Four screws hold each leg socket of a drone under its 2 mm aluminium floor. On a hard landing their pull bends the thin floor, so something must stiffen it and spread the load on top.

- Screws: M3 button heads, 5.7 mm in diameter, at x ±5.5 and y ±17.5 mm from the leg's centre.
- The inner pair pulls with about 370 N per screw.
- The socket's flange beneath is about 26 × 46 mm.
- Outboard, shell ribs begin 12.8 mm from the leg's centre; inboard, another screw's head begins 14.9 mm away.
- M3 × 12 screws must keep at least 6 mm of thread in the socket.
- Two per aircraft, 300 a year.

The plate has to be stiff under four small heads yet thin enough to leave thread. I laser-cut it from 2 mm 6061. With the 2 mm floor, a 12 mm screw still reaches 8 mm into the socket.

At 24 × 46 mm it nearly covers the flange below, so floor and plate are clamped over the whole joint. Its outer edge stops 0.8 mm short of the ribs. Each head bears on about 16 mm² round a 3.4 mm hole: 370 N gives 23 MPa, well within the alloy. The bare floor would bear that too; the plate is there for stiffness, as two 2 mm sheets bend about half as far as one under the same load.

The middle carries no screw, so a 12 mm hole there saves a little weight. The corners are rounded to 5 mm.

The part in CadQuery (millimetres):

```python
"""Backing plate."""

import cadquery as cq


def mirrored(*quarter):
    """A quarter's points, repeated anticlockwise in all four quarters."""
    half = [*quarter, *((-x, y) for x, y in reversed(quarter))]
    return [*half, *((-x, -y) for x, y in half)]


THICK = 2
CLEAR = {2: 2.2, 2.5: 2.7, 3: 3.4, 4: 4.5}
LEG_FLANGE_R = 5
LEG_SCREWS = mirrored((5.5, 17.5))
BACKING_W, BACKING_L = 24, 46
HEAD_PLUG_BORE = 12

plate = (
    cq.Workplane("XY")
    .rect(BACKING_W, BACKING_L)
    .extrude(THICK)
    .edges("|Z")
    .fillet(LEG_FLANGE_R)
    .faces(">Z")
    .workplane(origin=(0, 0, THICK))
    .hole(HEAD_PLUG_BORE)
    .pushPoints(LEG_SCREWS)
    .hole(CLEAR[3])
)

result = plate
```
